A mains adapter needs an outer skin that a hand can grip and that forms the C13 nose: 22.5–23.0 × 15.3–15.8 mm, at least 18 long, with the −y corners cut, and openings for 2 × 4 mm pins at x ±7, y 2 and x 0, y −2. It covers a rigid nylon core that stands on a 34 × 26 mm shroud; from the shroud's top at z 0, the core has a neck of 23.5 × 15.5 mm, a skirt of 26.3 × 18.3 from z 1.6 to 6, a fluted base of 23.5 × 15.5 to z 17.5 and a fluted nose of 21.1 × 13.4 to z 39.5. The nose's face lies at z 41, the core's thin pockets bear no more than 12 MPa from outside, and the hand pulls with up to 50 N. Device pins reach 70 °C, the rooms are dry, and the yearly need is 100,000.

A skin about 1 mm thick over most of the nose, with no joint beside live parts, calls for overmoulding. I use PVC, as a soft plug compound that fills at low pressure, packed at 12 MPa at most. It does not stick to nylon, so it locks by shape: it fills the 1.6 mm gap under the skirt, 1.4 mm deep, and the core's flutes.

The mould parts at y 0, and the sides lean 1° from there. The nose is 22.9 × 15.6 mm and 21 long. Its slots are 2.7 × 5.2 mm with a 0.4 mm lead-in, and taper so that the slide draws out.

The grip is 29.5 × 21.5 mm, which leaves 1.6 mm over the skirt (1.35 mm under the rating's recess), and curved shoulders 9 mm long bring it down to the nose. For the fingers there are four ribs on each wide face, about 0.3 mm proud, and a foot that flares 0.5 mm. A recess of 16 × 8 mm takes the rating.

The part in CadQuery (millimetres):

```python
"""Body. Here z is 0 at the shroud's mouth, so the shroud's top, the brief's z 0, is at z 21."""

from math import copysign, radians, sqrt, tan
import cadquery as cq

LENGTH = 62
DRAFT, SIDE_DRAFT = 0.5, 1  # along the adapter's axis; across it
NOSE_W, NOSE_T, NOSE_L = 22.9, 15.6, 21
NOSE_CHAMFER, NOSE_CHAMFER_R, NOSE_BACK_R = 5.5, 2, 3
SLOT_W, SLOT_L, SLOT_PITCH, SLOT_OFFSET = 2.7, 5.2, 14, 4
SLOT_DEPTH, SLOT_TAPER, SLOT_LEAD = 5, 1, 0.4  # down to the pockets, which gives reinforced creepage
SHROUD_H = 21
GRIP_W, GRIP_T, GRIP_R, SHOULDER_L = 29.5, 21.5, 4.5, 9
FOOT = [(0, 0.5), (0.15, 0.5), (0.45, 0.15), (0.9, 0)]  # height, flare
PANEL_W, PANEL_H, PANEL_DEPTH, PANEL_BEVEL, PANEL_Z = 16, 8, 0.25, 45, 27.2
RIB_COUNT, RIB_Z, RIB_PITCH, RIB_L, RIB_STEP, RIB_R, RIB_SUNK = 4, 38.6, 1.65, 11.8, 0.9, 0.55, 0.25
COLLAR_W, COLLAR_T, COLLAR_R, COLLAR_H = 23.5, 15.5, 3, 4
PILOT_H = 0.8  # the collar's tip, shut inside the carrier's skirt and left off here
SKIN, SIDE_SKIN, FACE_SKIN = 1.1, 0.9, 1.5  # of the body, over the carrier
CARRIER_R, CARRIER_FRONT_R, CARRIER_STEP, CARRIER_CROWN = 2.3, 3, 3.4, 9
BASE_H, BASE_R, FLANGE_H = 13.5, 2, 2
SKIRT_T, SKIRT_H = 1.4, 2.4
FLUTE_W, FLUTE_FLOOR, FLUTE_X, FLUTE_R = 4, 4.2, 7, 0.6
GRIP_TOP = LENGTH - NOSE_L
SHOULDER_Z = GRIP_TOP - SHOULDER_L
COLLAR_TOP = SHROUD_H + COLLAR_H
CARRIER_H = LENGTH - FACE_SKIN - COLLAR_TOP
POLES = [(SLOT_PITCH / 2, SLOT_OFFSET / 2), (-SLOT_PITCH / 2, SLOT_OFFSET / 2), (0, -SLOT_OFFSET / 2)]


def both_sides(half):
    """The corners of a symmetric outline, from those of its +x half."""
    return half + [(-x, *rest) for x, *rest in reversed(half)]


def rounded_outline(corners, z):
    """A wire at height z through corners (x, y, radius)."""
    outline = cq.Wire.makePolygon([cq.Vector(x, y, z) for x, y, _ in corners], close=True)
    for x, y, radius in corners:
        if radius:
            point = cq.Vector(x, y, z)
            corner = min(outline.Vertices(), key=lambda v: (v.Center() - point).Length)
            outline = outline.fillet2D(radius, [corner])
    return outline


def grown(corners, by):
    """A right-angled outline, drawn anticlockwise, with all its sides moved out."""
    moved = []
    for (x0, y0, _), (x, y, radius), (x1, y1, _) in zip(corners[-1:] + corners[:-1], corners, corners[1:] + corners[:1]):
        right, up = copysign(1, x1 - x0), copysign(1, y1 - y0)
        convex = right * up if y0 == y else -right * up
        moved.append((x + up * by, y - right * by, radius + convex * by))
    return moved


def collar_section(grow=0):
    return cq.Sketch().rect(COLLAR_W + 2 * grow, COLLAR_T + 2 * grow).vertices().fillet(COLLAR_R + grow)


def collar():
    """The shroud's collar, without its coring."""
    return (
        cq.Workplane("XY", origin=(0, 0, COLLAR_TOP - PILOT_H))
        .placeSketch(collar_section())
        .extrude(PILOT_H - COLLAR_H, taper=-DRAFT)
    )


def slots():
    """The three ways in for the pins of a C14 inlet."""
    ways = (
        cq.Workplane("XY", origin=(0, 0, LENGTH))
        .pushPoints(POLES)
        .rect(SLOT_W, SLOT_L)
        .extrude(-SLOT_DEPTH, taper=SLOT_TAPER)
    )
    leads = (
        cq.Workplane("XY", origin=(0, 0, LENGTH))
        .pushPoints(POLES)
        .rect(SLOT_W + 2 * SLOT_LEAD, SLOT_L + 2 * SLOT_LEAD)
        .extrude(-2 * SLOT_LEAD, taper=45)
    )
    return ways.union(leads)


def column(half, bottom, top):
    """A symmetric outline, drawn up with draft; it has its sizes where the nose leaves the grip."""
    flare = (GRIP_TOP - COLLAR_TOP - bottom) * tan(radians(DRAFT))
    outline = rounded_outline(grown(both_sides(half), flare), bottom)
    return cq.Workplane(obj=cq.Solid.extrudeLinear(outline, [], cq.Vector(0, 0, top - bottom), DRAFT))


def carrier_outside():
    """The adapter's backbone: a nose and a fluted base on a flange, whose skirt fits over the shroud's collar."""
    x, y, crown, flute = NOSE_W / 2 - SIDE_SKIN, NOSE_T / 2 - SKIN, CARRIER_CROWN / 2, FLUTE_W / 2
    base_x, base_y, inner, outer = COLLAR_W / 2, COLLAR_T / 2, FLUTE_X - flute, FLUTE_X + flute
    nose = column([(crown, -y, FLUTE_R), (crown, -CARRIER_STEP, FLUTE_R), (x, -CARRIER_STEP, CARRIER_FRONT_R), (x, y, CARRIER_R),
                   (flute, y, FLUTE_R), (flute, FLUTE_FLOOR, FLUTE_R)], BASE_H, CARRIER_H)
    base = column([(inner, -base_y, FLUTE_R), (inner, -FLUTE_FLOOR, FLUTE_R), (outer, -FLUTE_FLOOR, FLUTE_R), (outer, -base_y, FLUTE_R),
                   (base_x, -base_y, BASE_R), (base_x, base_y, COLLAR_R), (flute, base_y, FLUTE_R), (flute, FLUTE_FLOOR, FLUTE_R)], FLANGE_H, BASE_H)
    return (
        cq.Workplane("XY", origin=(0, 0, -SKIRT_H))
        .placeSketch(collar_section(SKIRT_T))
        .extrude(SKIRT_H + FLANGE_H, taper=SIDE_DRAFT)
        .union(base)
        .union(nose)
    )


def section(z, width, thickness, front_r, back_r, bevel=0):
    """An outline at height z whose sides lean in from the parting line, y = 0."""
    x, y, lean = width / 2, thickness / 2, tan(radians(SIDE_DRAFT))
    front = [(x - bevel, -y, front_r), (x - (y - bevel) * lean, bevel - y, front_r)] if bevel else [(x - y * lean, -y, front_r)]
    return rounded_outline(both_sides([*front, (x, 0, 0), (x - y * lean, y, back_r)]), z)


def shoulder(start, end, z):
    """The grip's size at height z: each side runs on an arc, upright at its start."""
    fall = (start - end) / 2
    radius = (SHOULDER_L**2 + fall**2) / (2 * fall)
    return start - 2 * (radius - sqrt(radius**2 - (z - SHOULDER_Z) ** 2))


def rib(length, y, z):
    """A round-ended bar along x."""
    straight, bend = length / 2 - RIB_R, RIB_R * sqrt(0.5)
    return (
        cq.Workplane("XY", origin=(0, y, z))
        .moveTo(-length / 2, 0)
        .threePointArc((-straight - bend, -bend), (-straight, -RIB_R))
        .lineTo(straight, -RIB_R)
        .threePointArc((straight + bend, -bend), (length / 2, 0))
        .close()
        .revolve(360, (0, 0), (1, 0))
    )


def body_outside():
    grip = [
        section(SHROUD_H + height, GRIP_W + 2 * flare, GRIP_T + 2 * flare, GRIP_R + flare, GRIP_R + flare)
        for height, flare in [*FOOT, (SHOULDER_Z - SHROUD_H, 0)]
    ]
    neck = []
    for share in (0, 0.25, 0.5, 0.75, 1):
        z = SHOULDER_Z + share * SHOULDER_L
        neck.append(section(z, shoulder(GRIP_W, NOSE_W, z), shoulder(GRIP_T, NOSE_T, z),
                            GRIP_R, GRIP_R + (NOSE_BACK_R - GRIP_R) * share**2))
    nose = section(GRIP_TOP, NOSE_W, NOSE_T, NOSE_CHAMFER_R, NOSE_BACK_R, NOSE_CHAMFER)
    outside = (
        cq.Workplane(obj=cq.Solid.makeLoft(grip, True))
        .union(cq.Workplane(obj=cq.Solid.makeLoft(neck)))
        .union(cq.Workplane(obj=cq.Solid.extrudeLinear(nose, [], cq.Vector(0, 0, NOSE_L))))
    )
    # rating panel
    panel = (
        cq.Workplane("XZ", origin=(0, -GRIP_T / 2, PANEL_Z))
        .rect(PANEL_W, PANEL_H)
        .extrude(-PANEL_DEPTH, taper=PANEL_BEVEL)
    )
    outside = outside.cut(panel)
    for n in range(RIB_COUNT):
        z, length = RIB_Z - n * RIB_PITCH, RIB_L - n * RIB_STEP
        bar = rib(length, shoulder(GRIP_T, NOSE_T, z) / 2 - RIB_SUNK, z)
        outside = outside.union(bar).union(bar.mirror("XZ"))  # the back has the same ribs
    return outside


def make_body():
    """It locks under the carrier's skirt and into its flutes."""
    return (
        body_outside()
        .cut(collar())
        .cut(carrier_outside().translate((0, 0, COLLAR_TOP)))
        .cut(slots())
    )


result = make_body()
```
